Three phases at 400 V and 80 A, 120 A at peak, are joined on this board inside a sealed metal box. Each phase has an M8 stud with a hexagon head, 13 across flats and 5.3 high, put in from below. Its nuts are tightened to 6 N m from above, when nobody can hold the head. The cable lugs and washers are 16 wide and lie crosswise to the row of studs.

The board rests on two metal bosses with M6 threads, 120 apart. Their tops are the datum, and the box's floor lies 16 below them. There is room for 23 either side of the line through the bosses and for 75 either way along it from the middle. It gets warm, and it must not soften under the nuts. We need 400 a year.

The nuts clamp against the board, so it must insulate and not creep when warm. Phenolic laminate does both, and at 400 a year it is milled from plate without a mould.

The block is 36 x 136 x 16 mm. The studs stand 36 mm apart, which leaves 20 mm between neighbouring lugs. A barrier 4 mm thick and 12 mm high stands in each gap.

Under each stud a pocket 13.2 mm wide holds two flats of the head, so it can't turn at 6 N m. The pocket is 9 mm deep. The head ends 3.7 mm inside the board, nearly 20 mm above the metal floor, and 7 mm of laminate stays under the nut. Two 6.6 mm holes, 120 mm apart, fit the bosses.

The model, in build123d:

```python
"""Terminal board. Pockets under it keep the studs' heads from turning; barriers part the phases. The brass nuts take 6 N m."""

from build123d import *

CLEARANCE = {3: 3.4, 4: 4.5, 5: 5.5, 6: 6.6, 8: 9.0, 10: 11.0}
TERMINAL_X = -66
TERMINAL_SIZE = (36, 136, 16)
TERMINAL_SCREW_SPAN = 120
STUD_STEP, STUD_POCKET, BARRIER = 36, (20, 13.2, 9), (4, 12)
UP, DOWN = (Align.CENTER, Align.CENTER, Align.MIN), (Align.CENTER, Align.CENTER, Align.MAX)


def facing(point, out):
    """A place on a face, with its z pointing out of the material."""
    return Plane(origin=point, z_dir=out).location


def on_face(points, z, out=1):
    return [facing((x, y, z), (0, 0, out)) for x, y in points]


TERMINAL_HOLES = [(TERMINAL_X, side * TERMINAL_SCREW_SPAN / 2) for side in (-1, 1)]
STUDS = [(0, k * STUD_STEP) for k in (-1, 0, 1)]


def drill(places, diameter, depth):
    with Locations(*places):
        Cylinder(diameter / 2, depth, align=DOWN, mode=Mode.SUBTRACT)


width, _, height = TERMINAL_SIZE
with BuildPart() as part:
    Box(*TERMINAL_SIZE, align=UP)
    with Locations((0, 0, height)), GridLocations(0, STUD_STEP, 1, 2):
        Box(width, *BARRIER, align=UP)
    with BuildSketch():
        with Locations(*STUDS):
            RectangleRounded(*STUD_POCKET[:2], 3.5)
    extrude(amount=STUD_POCKET[2], mode=Mode.SUBTRACT)
    drill(on_face(STUDS, height), CLEARANCE[8], height)
    drill(on_face([(0, y) for _, y in TERMINAL_HOLES], height), CLEARANCE[6], height)

result = part.part
```
